A welder holds the robot's torch mount and presses a button to move the arm by hand. This part houses that button, a sealed M8 x 1 type reaching 8 mm behind its flange, on a flat 24 mm wide along the side of the mount.

A 3 mm hole in the flat brings two wires from a switch inside; its centre is the datum. Two M3 threads, 6 mm deep, lie 34 and 43 mm above it on the middle line. The flat ends 3 mm below the hole, where the mount steps back by 1 mm. The mount's foot, a wider disc, begins 6 mm below the hole, and a moving arm passes 68 mm above it. The button's wires and the switch's join here and leave together through a grommet for a 6 mm hole. Gloved hands, dust and some spatter; 1,200 a year.

The box has to cover the wire hole and reach the two threads, which makes it 54 mm long. It starts 5 mm below the hole, so it clears the mount's foot by 1 mm. It is as wide as the flat, 24 mm, and stands 16 mm off it.

At 1,200 a year a simple block doesn't earn a mould, so I mill it from acetal, which cuts cleanly and insulates the solder joints. The pocket is 18 x 31 mm and 12 mm deep, open toward the flat. Its side walls are 3 mm. The front is 4 mm, four turns of thread for the button, and 8 mm stay free behind it for the wires.

The screws pass through the solid end above the pocket, with their heads sunk 5 mm. The wires leave sideways, out of the palm's way. Round corners and a 1.5 mm chamfer suit a glove.

Screwed on dry, the rim would let dust in. Both screws hold the upper end, and the lower wall bears on only the last 0.5 mm of the flat, about 37 mm from the nearer screw. So a 2 mm bead of neutral-cure silicone goes round the pocket's rim before the box is screwed on. Along the lower wall it lies against the pocket's edge, where it also fills the corner under the end of the flat. Silicone grips smooth acetal poorly, so the rim is first roughened with 120 grit and wiped clean. The screws alone carry the box.

CAD program (build123d, mm):

```python
"""Button box. The origin lies on the mount's axis, X points out through the flat and Z up the mount: the flat is at x = 36, the wire hole's centre at y = 0, z = 20."""

from typing import NamedTuple
from build123d import *

PITCH = {2: 0.4, 2.5: 0.45, 3: 0.5, 4: 0.7, 5: 0.8, 6: 1, 8: 1.25, 10: 1.5}
CLEAR = {2: 2.4, 2.5: 2.9, 3: 3.4, 4: 4.5, 5: 5.5, 6: 6.6, 8: 8.5}
BOX, BOX_FLAT, BOX_AT, BOX_SCREWS, BUTTON_AT = (16, 24, 54), 36, 42, (54, 63), 42
BOX_ROOM = (12, 18, 31)  # its rim is roughened, and sealed to the flat with a 2 mm bead of neutral-cure silicone
BOX_ROOM_AT = 33
BOX_OUTLET = 6
BOX_OUTLET_AT = (42, 28)
DOWN = (Align.CENTER, Align.CENTER, Align.MAX)


class Holes(NamedTuple):
    """Like holes; each place lies in the mouth with Z pointing out. kind: drill, flat, ream, bore or tap."""

    places: list
    d: float
    depth: float
    kind: str = "drill"
    through: bool = True
    sink: float = 0
    pitch: float = 0


def along_x(x):
    return Location(Plane((x, 0, 0), x_dir=(0, 0, 1), z_dir=(1, 0, 0)))


def along_y(x, y, z, way):
    return Pos(x, y, z) * Rot(-90 * way, 0, 0)


def radial(radius, angles, z):
    return [Pos(0, 0, z) * Rot(0, 0, angle) * along_x(radius) for angle in angles]


def drill(*sets):
    for holes in sets:
        pitch = holes.pitch or PITCH.get(holes.d)
        if holes.sink:
            with Locations(*[place * Pos(0, 0, 1) for place in holes.places]):
                Cone(0.5, holes.sink / 2 + 1, holes.sink / 2 + 0.5, align=DOWN, mode=Mode.SUBTRACT)
        with Locations(*holes.places):
            Cylinder(holes.d / 2, holes.depth, align=DOWN, mode=Mode.SUBTRACT)
            if holes.kind == "tap" and not holes.through:
                Cylinder(round(holes.d - pitch + 0.01, 1) / 2, holes.depth + 2 * pitch, align=DOWN, mode=Mode.SUBTRACT)


def box_screw_places(x):
    return [Pos(0, 0, z) * along_x(x) for z in BOX_SCREWS]


def box_outline():
    with BuildSketch(Plane.YZ.offset(BOX_FLAT)) as box, Locations((0, BOX_AT)):
        RectangleRounded(*BOX[1:], 4)
    return box.sketch


def box_room():
    with BuildSketch(Plane.YZ.offset(BOX_FLAT)) as room, Locations((0, BOX_ROOM_AT)):
        RectangleRounded(*BOX_ROOM[1:], 3.5)
    return room.sketch


def box_outlet():
    return along_y(BOX_OUTLET_AT[0], -BOX[1] / 2, BOX_OUTLET_AT[1], -1)


def box_holes():
    face = BOX_FLAT + BOX[0]
    return [Holes(box_screw_places(face), CLEAR[3], BOX[0]), Holes(box_screw_places(face), 6, 5, "flat", False),
            Holes(radial(face, [0], BUTTON_AT), 8, BOX[0] - BOX_ROOM[0], "tap", pitch=1), Holes([box_outlet()], BOX_OUTLET, (BOX[1] - BOX_ROOM[1]) / 2)]


with BuildPart() as box:
    extrude(box_outline(), BOX[0])
    chamfer(box.faces().sort_by(Axis.X)[-1].edges(), 1.5)
    extrude(box_room(), BOX_ROOM[0], mode=Mode.SUBTRACT)
    drill(*box_holes())

result = box.part
```
